A robot's battery sits in this, low in the hull.

- Battery: 300 mm across (x), 230 mm along (y), 14 kg, its lower edges rounded to 4 mm. Datum: its centre.
- Below are two cross tubes, 30 mm wide, at y = ±95, with M6 threads at x = ±167.
- Two hold-down straps, 30 mm wide, pass over the battery. Their feet lie on the tray and share those four screws.
- The straps stop the battery upward and across; the tray must stop it along y.
- Slopes of 25 degrees; jolts of 3 g, about 410 N.
- Everything goes in through a hatch of 380 x 268 mm.
- Dry, with some condensation.
- One per robot, 30 robots a year.

The straps already hold the battery in two directions, so the tray needs only a floor and two lips across its ends in y. A deep box would add corners to bend and weld for nothing.

It is one piece of 1.9 mm S235, laser-cut and bent twice. The lips are 16 mm high and leave 0.4 mm on each side of the battery, so it can't build up speed before it hits them. Overall the tray is 362 x 235 mm and passes the hatch flat. The floor runs 31 mm past the battery on both sides as a seat for the strap feet, with 7 mm holes for the M6 screws.

The cross tubes carry the weight, so the floor does little between them. Two 110 x 130 mm windows there take out 0.4 kg and end 15 mm short of the tubes. Zinc plating is thin enough to leave the battery's fit alone.

The model, in FreeCAD:

```python
"""Battery tray. The origin lies straight below the battery's centre, on the underside of the floor; z is up."""

import FreeCAD as App
import Part
from FreeCAD import Vector

SIDES = (1, -1)  # left, right
THIN = 1.9
CLEAR = {3: 3.4, 4: 4.5, 5: 5.5, 6: 6.6, 8: 9, 10: 11}  # clearance holes
STRAP_X = 167
MEMBER_YS = (160, 350, 500, 700)  # the robot's cross tubes, measured along the robot; the first two are under the battery
BATTERY = (300, 230, 165)
BATTERY_Y = sum(MEMBER_YS[:2]) / 2
TRAY_LIP = 16
FOOT_END = STRAP_X + 14
THIN_R = 2


def trough(half_width, bottom, radius):
    """A block up to the tray's lip, with its two long bottom edges rounded."""
    block = Part.makeBox(2 * FOOT_END, 2 * half_width, TRAY_LIP - bottom, Vector(-FOOT_END, -half_width, bottom))
    edges = [e for e in block.Edges
             if abs(e.CenterOfMass.x) < 1e-4 and abs(e.CenterOfMass.z - bottom) < 1e-4]
    return block.makeFillet(radius, edges)


def window(x, length, width, radius):
    """A cutter through the floor, centred on (x, 0), with rounded corners."""
    block = Part.makeBox(length, width, THIN + 2, Vector(x - length / 2, -width / 2, -1))
    edges = [e for e in block.Edges
             if abs(e.Vertexes[0].Z - e.Vertexes[-1].Z) > 1]
    return block.makeFillet(radius, edges)


STRAP_SCREWS = [(side * STRAP_X, y) for y in MEMBER_YS[:2] for side in SIDES]

half = BATTERY[1] / 2 + THIN + 0.4
part = trough(half, 0, THIN_R + THIN).cut(trough(half - THIN, THIN, THIN_R))
for x, y in STRAP_SCREWS:
    part = part.cut(Part.makeCylinder(CLEAR[6] / 2 + 0.2, THIN + 2, Vector(x, y - BATTERY_Y, -1)))
for side in SIDES:
    part = part.cut(window(side * 70, 110, 130, 12))

result = part.removeSplitter()
Part.show(result)
```
